This floor lies inside a small aeroplane's fuselage, above the fuel tank, and ties wing, frames and shell together. Positions run forward from the firewall's face, on the centreline, at the floor's top.

- It reaches from the firewall to a frame at 847.5 mm.
- The shell's inside is 255.9 mm wide here and opens by 1.3° a side downward. The floor is bonded to it.
- The wing's centre block stands on it, with M5 screws at 331 and 384 mm, 98 mm each side.
- A fuel pump has M4 screws at 786.5 mm, 25 mm each side.
- Two frames meet it from below at 244.5 and 621.5 mm. Foam pads, 150 x 30 mm, stick under it at 181.5 and 431.5 mm.
- A 36 mm filler neck passes at 551.5 mm, hoses at 679.5 mm.
- The fuselage hangs from the block: 740 N steady and 2.6 kN at 3.5 g, shared with the shell.
- 40 a year.

A bent sheet gives the floor and its bonding flanges in one piece. I take 1.5 mm 5052-H32, which bends well, and laser-cut it before bending. The flanges turn down 22 mm and lean out by 1.3° to follow the shell, with 0.15 mm left for adhesive.

Four windows, 180 mm wide, save weight and let the neck and hoses through. They leave whole strips under the wing block and over both foam pads.

The steady load puts 370 N on each side. The sheet bends over about 23 mm between screw heads and flange. From two heads 53 mm apart the load fans out at 45° to about 108 mm of flange, but at the heads the same moment has only their own 19 mm. There 370 x 23 / 2 / (19 x 1.5² / 6) makes about 600 MPa against a yield of about 190, so the sheet would yield round the heads even under the steady load. An aluminium bar, 108 x 12 x 5 mm, must therefore go under each pair of heads, with M5 x 16 screws. The sheet then bends across 108 mm at both ends, which gives some 105 MPa. At 3.5 g the floor alone would reach about 370 MPa. So the design depends on the shell taking its share through the bonded wing stubs, and that joint has to be load-tested.

The model, in CadQuery:

```python
"""Deck. Here y runs aft, with the firewall's face at y = 451.5 and the floor's top at z = -22."""

import math
import cadquery as cq

CLEAR = {3: 3.4, 4: 4.5, 5: 5.5, 6: 6.6, 8: 9}  # ISO 273 medium
BOND = 0.15  # bond line
RADIO_SCREWS = 50
THRUST_Z = -130  # thrust line, and the seam of all fuselage shells
SHELL_WALL = 1.6
SHELL_DRAFT = 1.3
HALF_WIDTH = 132
FRAME_T = 3
BEND_R = 2
FRONT_FRAME_Y = -399
FIREWALL_Y = 451.5
DECK_Z, DECK_T, DECK_FLANGE = -22, 1.5, 22
DECK_WINDOWS = ((-228, 92), (-75, 130), (188, 100), (370, 130))  # y, length
PUMP_Y = -335
PANEL_AT, HINGE_SWEEP = (560, 267, 0), 6
SPAR_Y = -120
SPAR_BLOCK = (220, 64, 52)
SPAR_BLOCK_SCREWS = (196, 53)
HOOK_Y = PANEL_AT[1] + (SPAR_Y - PANEL_AT[0] * math.sin(math.radians(HINGE_SWEEP))) / math.cos(math.radians(HINGE_SWEEP))  # over the spars' meeting point
HOOK = 20


def mirrored(half):
    """A closed outline from its +x half."""
    return [*half, *((-x, y) for x, y in reversed(half))]


LEAN = math.tan(math.radians(SHELL_DRAFT))


def side_at(z):
    return HALF_WIDTH - LEAN * abs(z - THRUST_Z)


DECK_EDGE = side_at(DECK_Z) - SHELL_WALL - BOND
SPAR_BLOCK_Y = HOOK_Y + (SPAR_BLOCK[0] + HOOK) / 4 * math.tan(math.radians(HINGE_SWEEP))

# Section of the bent sheet, with the flanges' ends square to the flanges
sin, cos = math.sin(math.radians(SHELL_DRAFT)), math.cos(math.radians(SHELL_DRAFT))
foot_x, foot_z = DECK_EDGE + LEAN * DECK_FLANGE, DECK_Z - DECK_FLANGE
section = mirrored([
    (DECK_EDGE - DECK_T * cos / (1 + sin), DECK_Z - DECK_T),
    (foot_x - DECK_T * cos, foot_z - DECK_T * sin),
    (foot_x, foot_z),
    (DECK_EDGE, DECK_Z),
])

deck = (
    cq.Workplane("XZ", origin=(0, FIREWALL_Y, 0))
    .polyline(section)
    .close()
    .extrude(FIREWALL_Y - FRONT_FRAME_Y - FRAME_T)
) if False else None

# The outline runs along the outer side, then back along the inner side
outer = mirrored([(foot_x, foot_z), (DECK_EDGE, DECK_Z)])
inner = mirrored([section[1], section[0]])
deck = (
    cq.Workplane("XZ", origin=(0, FIREWALL_Y, 0))
    .polyline([*outer, *reversed(inner)])
    .close()
    .extrude(FIREWALL_Y - FRONT_FRAME_Y - FRAME_T)
)
deck = deck.edges("|Y").filter(lambda e: abs(e.Center().z - (DECK_Z - DECK_T)) < 1e-3).fillet(BEND_R)
deck = deck.edges("|Y").edges(">Z").fillet(BEND_R + DECK_T)

for y, long in DECK_WINDOWS:
    window = cq.Workplane("XY", origin=(0, y, DECK_Z)).rect(180, long).extrude(-DECK_T).edges("|Z").fillet(22)
    deck = deck.cut(window)

deck = (
    deck.copyWorkplane(cq.Workplane("XY", origin=(0, SPAR_BLOCK_Y, DECK_Z)))
    .rarray(*SPAR_BLOCK_SCREWS, 2, 2)
    .hole(CLEAR[5], DECK_T)
    .copyWorkplane(cq.Workplane("XY", origin=(0, PUMP_Y, DECK_Z)))
    .rarray(RADIO_SCREWS, 1, 2, 1)
    .hole(CLEAR[4], DECK_T)
)

result = deck
```
